- Shows the size, grit, rated speed and safety signs on the end of an abrasive drum.
- Datum: the drum's axis and its flat end face.
- A clamping washer or shoulder, up to 28 mm in diameter, must bear on the bare hub inside the label.
- Firm seat: a continuous flat ring from 45 to 58 mm diameter, with four narrow spokes running inward from it. Between the spokes are open pockets.
- Beyond 58 mm lies soft abrasive, 0.25 mm below the face. It wears down to 85 mm diameter, and 10 mm of it must stay uncovered even then.
- Spins at 3,000 rpm, among steel dust and sometimes water.
- One per drum, 100,000 a year.

The print needs a flat area that stays clear of both the clamp and the work. A ring of self-adhesive card does this, with hole and outline cut in one stroke of a steel-rule die.

The 30 mm hole leaves 1 mm all round the largest washer, so the clamp never squeezes card. The outside is 60 mm: it covers the firm seat and laps 1 mm over the abrasive, and 12.5 mm stays uncovered when the drum is worn to 85 mm. That gives a printed band 15 mm wide.

The card is 0.3 mm thick. It sticks mainly to the ring between 45 and 58 mm, about 1,050 mm². Its inner edge spans the open pockets, so a thumb can dent it there. The print is laminated against water and dust.

CAD program (build123d, mm):

```python
"""Label."""

from build123d import *

LABEL_D = 60
LABEL_HOLE = 30
LABEL_T = 0.3

with BuildPart() as label:
    with BuildSketch():
        Circle(LABEL_D / 2)
        Circle(LABEL_HOLE / 2, mode=Mode.SUBTRACT)
    extrude(amount=LABEL_T)

result = label.part
```
